- Third floor contact of a small two-wheeled robot. It rolls freely, and slides sideways when the robot turns about a point 80 mm ahead of it.
- Datum: centre of its axle, 14 mm above the floor.
- Axle: fixed steel pin, 3 mm.
- Fork: cheeks 6.9 mm apart at the axle. Above them the wheel passes a slot 6.6 mm wide in the body's floor, with 14.8 mm radius about the axle.
- A light barrier with an 8 mm slot straddles the top of the wheel. Its beam crosses 9.5 mm from the axle and must be broken as the wheel turns, so that a stuck robot is noticed.
- Load: about 1 N in use, 50 N when a child leans on the tail.
- Dry running, paper dust.
- 10,000 a year.

Acetal slides well on both paper and steel, so the wheel needs neither bush nor oil. It is injection moulded, and parted in its middle plane.

The axle's height fixes the radius at 14 mm. The tread is 5 mm wide and rounded across, so no sharp edge scrapes the paper when the wheel slips sideways.

Eight 4 mm windows, 9.5 mm from the centre, pass the beam once every 88 / 8 = 11 mm of travel. That is coarse, but enough to tell rolling from standing. The web round them is 2.4 mm thick.

The hub is 6.3 mm long and leaves 0.3 mm to each cheek. Its bore is 3.2 mm, which runs freely on the pin, and widens at both ends. A 50 N lean gives 50 / (3 × 5.7) = 2.9 MPa in it.

CAD program (build123d, mm):

```python
"""Tail wheel, lying on its side: the origin is the centre of its axle, and z runs along the axle."""

from build123d import *

TAIL_R = 14
TAIL_W = 5
TAIL_PIN = 3
FORK_IN = 3.4
RUNNING = 0.2

hub = FORK_IN - 0.25
with BuildPart() as wheel:
    with BuildSketch(Plane.XZ):
        with BuildLine():
            Polyline((TAIL_R - 0.7, TAIL_W / 2), (TAIL_R - 2, TAIL_W / 2), (TAIL_R - 2.1, 1.2), (3.4, 1.2), (3.3, hub), (1.9, hub), (TAIL_PIN / 2 + RUNNING / 2, hub - 0.3), (TAIL_PIN / 2 + RUNNING / 2, 0))
            mirror(about=Plane.XZ)
            ThreePointArc((TAIL_R - 0.7, TAIL_W / 2), (TAIL_R, 0), (TAIL_R - 0.7, -TAIL_W / 2))
        make_face()
    revolve()
    # windows for the light barrier
    with PolarLocations(9.5, 8):
        Cylinder(2, TAIL_W, mode=Mode.SUBTRACT)

result = wheel.part
```
